This piece seals the liquid in a single-use 1 mL syringe and slides with its plunger rod. Positions are millimetres behind the scale's zero mark, with the syringe empty.

- Seal in an oiled, 4.7 mm polypropylene bore. The front edge of the seal is read against the scale and rests at 0.
- The bore's floor starts at 0 and slopes 20° from flat, forwards to a 2.0 mm outlet. Leave as little liquid there as possible.
- The rod has a flat 4.6 mm disc facing forwards at 5.9, a 2.0 mm neck from 5.9 to 3.4, and a 2.8 mm head from 3.4 to 1.5 that narrows to 1.6 mm at 0.4. A small moulding mark stands on its end.
- Hold 3 bar; start under 10 N, glide under 5 N; stay on the rod when drawing.
- Water and ethanol, 5 to 40 °C; ethylene oxide at 55 °C; no natural latex.
- Yearly need: 20 million.

Two bands share the work. The front one is 5.1 mm across when free, 0.4 mm over the bore, and seals from the zero mark. The rear one is 4.9 mm and keeps the stopper square. Between them a 4.4 mm waist stays off the wall to save friction. Both bands have rounded edges and at least 1.3 mm of rubber between the rod and the bore.

The material is latex-free medical TPE, 55 Shore A, injection moulded. It is soft enough for the socket's 2.0 mm throat to stretch 40% over the 2.8 mm head and close behind it, without glue. A 0.5 mm lead-in starts the head, and a 0.15 mm pocket clears the mark on its end.

The nose repeats the floor's 20° slope, so the two close together. Its 1 mm flat takes the gate, and the mould parts at the foot of the rear band, so neither mark touches a sealing face.

Leakage, glide and the hold on the rod are to be tested.

CAD program (OpenSCAD, mm):

```openscad
// Stopper.

$fn = 96;

EDGE_R = 0.25;
SMALL_R = 0.15;
BORE = 4.7;  // standard 1 mL syringe bore; it measures the dose, so it has no draft
FLOOR_SLOPE = tan(20);  // barrel floor and stopper nose
STOPPER_L = 5.9;
FRONT_BAND_L = 0.8;
WAIST_L = 3.2;
REAR_BAND_L = 1.4;
// free sizes; the front band seals, the rear one guides
FRONT_BAND_D = 5.1;
REAR_BAND_D = 4.9;
WAIST_D = 4.4;
SOCKET_LEAD_IN = 0.5;
NOSE_FLAT_D = 1;
GATE_POCKET = 0.15;  // the pocket clears the rod's gate mark
NOSE_X = FLOOR_SLOPE * (BORE - NOSE_FLAT_D) / 2;
// backs the rear band
NECK_D = 2;
NECK_L = 2.5;
// holds the stopper; its cone opens the socket
HEAD_D = 2.8;
HEAD_TIP_D = 1.6;
HEAD_L = 3;
HEAD_LAND = 1.9;
HEAD_X = -STOPPER_L + NECK_L;

function unit(v) = v / norm(v);

// Arc of radius r that rounds the corner p between its neighbours a and b.
function fillet(a, p, b, r) =
    let (
        u = unit([a.x - p.x, a.y - p.y]),
        v = unit([b.x - p.x, b.y - p.y]),
        half = acos(u * v) / 2,
        c = [p.x, p.y] + unit(u + v) * r / sin(half),
        start = [p.x, p.y] + u * r / tan(half) - c,
        from = atan2(start.y, start.x),
        turn = sign(u.y * v.x - u.x * v.y) * (180 - 2 * half),
        n = max(2, round(abs(turn) * $fn / 360))
    )
    [for (i = [0:n]) c + r * [cos(from + turn * i / n), sin(from + turn * i / n)]];

// Outline of [x, y, corner radius] points; radius 0 leaves the corner sharp.
function rounded(points) = [
    for (i = [0:len(points) - 1])
        let (p = points[i])
        if (p[2] == 0) [p.x, p.y]
        else each fillet(points[i - 1], p, points[i + 1], p[2])
];

// Half section of a band with 45 degree flanks; it is that long at the bore, from x rearward.
function band_outline(x, length, d) =
    let (over = (d - BORE) / 2, under = (BORE - WAIST_D) / 2)
    [
        [x + under, WAIST_D / 2, EDGE_R],
        [x - over, d / 2, EDGE_R],
        [x - length + over, d / 2, EDGE_R],
        [x - length - under, WAIST_D / 2, EDGE_R]
    ];

pocket_x = HEAD_X + HEAD_L + GATE_POCKET;
front_band = band_outline(0, FRONT_BAND_L, FRONT_BAND_D);
rear_band = band_outline(-FRONT_BAND_L - WAIST_L, REAR_BAND_L, REAR_BAND_D);
mouth = [
    [-STOPPER_L, NECK_D / 2 + SOCKET_LEAD_IN, 0],
    [-STOPPER_L + SOCKET_LEAD_IN, NECK_D / 2, 0]
];
// Half section of the socket, from the neck to the tip of the rod's head.
socket = [
    [HEAD_X, NECK_D / 2, SMALL_R],
    [HEAD_X, HEAD_D / 2, SMALL_R],
    [HEAD_X + HEAD_LAND, HEAD_D / 2, SMALL_R],
    [HEAD_X + HEAD_L, HEAD_TIP_D / 2, 0]
];
outline = [
    [NOSE_X, 0, 0],
    [NOSE_X, NOSE_FLAT_D / 2, 0],
    [0, BORE / 2, 0],
    for (i = [1:3]) front_band[i],
    each rear_band,
    [-STOPPER_L, WAIST_D / 2, 0],
    each mouth,
    each socket,
    [pocket_x, HEAD_TIP_D / 2, 0],
    [pocket_x, 0, 0]
];

module stopper() {
    rotate([0, 90, 0])
        rotate_extrude()
            polygon([for (p = rounded(outline)) [p.y, p.x]]);
}

stopper();
```
